Folding propellers, 15 inch across with 5.4 inch pitch, lift a 10 kg drone. This blade is for the rotors that turn clockwise, seen from above. Datum: the axis of the post it swings on, x toward the tip; the rotor axis is at x = -19.

- Post: 5 mm diameter, in a gap 5 mm high, which also holds a spring washer of 0.6 mm fitted height.
- The hub leaves a radius of 8 mm free round the post. Its nearest corners, rounded 2 mm, are at x = -6.5, y = ±8.5; the blade must fold past 90° both ways.
- Speed: 5,600 rpm in hover, about 7,300 rpm at full throttle. Allow for an outward pull of 630 N.
- Spin throws it open; it must balance with its fellows.
- Grit, wet grass, 0 to 40 °C.

Needed: 1,600 a year.

With 1,600 a year that must all weigh the same, a mould pays. Glass-filled PA6 gives the stiffness and survives knocks.

The root is a solid eye, 15 mm across and 4.4 thick, with a 5.2 mm bore. Its section beside the bore is (15 - 5.2) x 4.4 = 43 mm², so 630 N makes 15 MPa on average. The peak at the bore's edge is estimated at 70 MPa and needs a spin test. The eye is left solid because that whole section carries the pull.

A neck 9 mm wide lets the blade fold past 90° before it meets the hub.

Outboard, the pitch angle follows the 5.4 inch pitch: 18.5° at 65 mm from the rotor axis, 6.5° at the tip. The blade is widest at 65 mm too, about 34 mm in plan, and tapers outward. Thickness falls from 3.8 mm at the neck to 1.1 at the tip, with edges of 0.9 mm so that the filled plastic can reach them. The leading edge is on the -y side, for clockwise turning.

The part in CadQuery (millimetres):

```python
"""Blade CW."""

import math
import cadquery as cq

BLADE_X = 19
BLADE_BORE = 5.2
ROOT_D = 15
ROOT_T = 4.4
NECK = 4.5
BLADE_ROWS = [(22, NECK, -NECK, 0, 0, 3.8, 2.4), (29, NECK, -NECK, 0, 0, 3.8, 2.4), (36, 5, -9, 0.6, 13, 3.7, 1.4),
              (45, 5.5, -18, 1.6, 20, 3.3, 0.9), (55, 6, -26, 1.6, 21, 3, 0.9), (65, 6, -28, 1.1, 18.5, 2.8, 0.9),
              (80, 6.5, -26, 0.5, 15, 2.6, 0.9), (105, 7, -21, 0, 11.7, 2.3, 0.9), (135, 6.5, -15, 0, 9.2, 2, 0.9),
              (165, 5, -10, 0, 7.5, 1.6, 0.9), (180, 3, -7.5, 0, 6.9, 1.4, 0.9), (190.5, -1.5, -5, 0, 6.5, 1.1, 0.9)]
BLADE_STATIONS, CAMBER = 49, 0.035


def blade_rows():
    """The rows at even steps, on curves that never overshoot them."""
    rows = BLADE_ROWS
    rates = [[(v - u) / (b[0] - a[0]) for u, v in zip(a, b)] for a, b in zip(rows, rows[1:])]
    slopes = [rates[0], *([2 * p * q / (p + q) if p * q > 0 else 0 for p, q in zip(a, b)] for a, b in zip(rates, rates[1:])), rates[-1]]
    for i in range(BLADE_STATIONS):
        r = rows[0][0] + (rows[-1][0] - rows[0][0]) * i / (BLADE_STATIONS - 1)
        k = max(k for k in range(len(rows) - 1) if rows[k][0] <= r)
        h = rows[k + 1][0] - rows[k][0]
        t = (r - rows[k][0]) / h
        yield [(1 + 2 * t) * (1 - t) ** 2 * a + t * (1 - t) ** 2 * h * p + t * t * (3 - 2 * t) * b + t * t * (t - 1) * h * q for a, b, p, q in zip(rows[k], rows[k + 1], slopes[k], slopes[k + 1])]


def aerofoil(row, skin):
    """Points from the leading to the trailing edge: skin 1 is the back, -1 the face, 0 the camber line."""
    r, front, back, rise, angle, thick, land = row
    twist = min(angle / 6, 1)
    points = []
    for t, full, foil in zip((0, 0.1, 0.3, 0.5, 0.7, 0.9, 1), (0, 0.5, 0.92, 1, 0.92, 0.5, 0), (0, 0.62, 1, 0.88, 0.6, 0.22, 0)):
        y = front + (back - front) * t
        z = rise + y * math.tan(math.radians(angle)) + twist * CAMBER * (front - back) * 4 * t * (1 - t)
        points.append(cq.Vector(r - BLADE_X, y, z + skin * (land + (thick - land) * (full + (foil - full) * twist)) / 2))
    return points


def make_blade_ccw():
    """Turns anticlockwise, seen from above."""
    sections = []
    for row in blade_rows():
        back, face = aerofoil(row, 1), aerofoil(row, -1)
        sections.append(cq.Wire.assembleEdges([
            cq.Edge.makeSpline(back),
            cq.Edge.makeLine(back[-1], face[-1]),
            cq.Edge.makeSpline(face[::-1]),
            cq.Edge.makeLine(face[0], back[0]),
        ]))
    root = (
        cq.Workplane("XZ")
        .polyline([(0, -ROOT_T / 2), (ROOT_D / 2 - 0.1, -ROOT_T / 2), (ROOT_D / 2, 0), (ROOT_D / 2 - 0.1, ROOT_T / 2), (0, ROOT_T / 2)])
        .close()
        .revolve(360, (0, 0, 0), (0, 1, 0))
    )
    bore = cq.Workplane("XY").circle(BLADE_BORE / 2).extrude(ROOT_T, both=True)
    return cq.Workplane(obj=cq.Solid.makeLoft(sections)).union(root).cut(bore)


result = make_blade_ccw().mirror("XZ")
```
